Each of a boat's two satellite antennas needs a flat seat on top of a pair of small supports.

Datum: the antenna's centre; x across the boat, y aft.
- The antenna has a flat base, 46 in x and 48 in y. Ears 4 mm thick bring its length to 71 in y. M4 × 8 screws go down through them at (0, ±30), and nothing can be reached from below.
- The supports' level top faces reach from y = -33 to +7 and cover 47 in x. They have M4 threads at (±12, -8), under the antenna's body.
- The antenna weighs 110 g. Someone may pull on its aft end with 100 N.
- Open deck, salt spray.
- Two a year.

The antenna covers the screws that hold its own seat, so those must lie flush. Two countersunk M4 holes at (±12, -8) do this. The antenna's screws cannot have nuts, so the plate itself is tapped M4 at (0, ±30).

Both points settle the thickness. In 5 mm sheet the countersink goes about 2.2 deep and leaves 2.8 under the head, and an M4 × 8 through the 4 mm ear finds 4 mm of thread.

The outline, 48 by 74, is just larger than the antenna with its ears. The plate overhangs its supports by 30 mm aft. Pressed down with 100 N at that edge, it takes 3 N m on a section modulus of 48 × 5² / 6 = 200 mm³, or 15 MPa. A 100 N pull upward is worse, as only the two countersunk screws hold the plate down, 45 mm from that edge: 4.5 N m. Less two countersinks of 9 mm, the section modulus there is 30 × 5² / 6 = 125 mm³, which makes 36 MPa. That is still low for 5052-H32.

The blank is laser-cut and the holes are drilled in a jig. It is tumbled to take off sharp edges, then anodised against the salt.

The part in CadQuery (millimetres):

```python
"""Antenna plate."""

import cadquery as cq

PROFILE = 30
HALF = PROFILE / 2
CLEARANCE = {2.5: 2.7, 3: 3.4, 4: 4.5, 5: 5.5, 6: 6.6, 8: 9}
SINK = 2.24  # ISO 10642 head across, in diameters
SPAN = 400
ARM_Y = SPAN / 2
PLATE = 5  # thickness of the supports
RISER_PITCH = 24
RISER_TAP = 25
ANTENNA_PLATE = (48, 74, 5)
ANTENNA_Y = 213
PUCK_EAR_Y = 30

RISER_Y = ARM_Y - HALF - PLATE
RISER_SCREWS = [(s * RISER_PITCH / 2, RISER_Y + RISER_TAP - ANTENNA_Y) for s in (-1, 1)]
PUCK_SCREWS = [(0, s * PUCK_EAR_Y) for s in (-1, 1)]

width, length, thickness = ANTENNA_PLATE
plate = (
    cq.Workplane("XY")
    .box(width, length, thickness, centered=(True, True, False))
    .edges("|Z")
    .fillet(1)
    .faces(">Z")
    .workplane(origin=(0, 0, thickness))
    .pushPoints(RISER_SCREWS)
    .cskHole(CLEARANCE[4], SINK * 4, 90)
    .faces(">Z")
    .workplane(origin=(0, 0, thickness))
    .pushPoints(PUCK_SCREWS)
    .hole(4)
)

result = plate
```
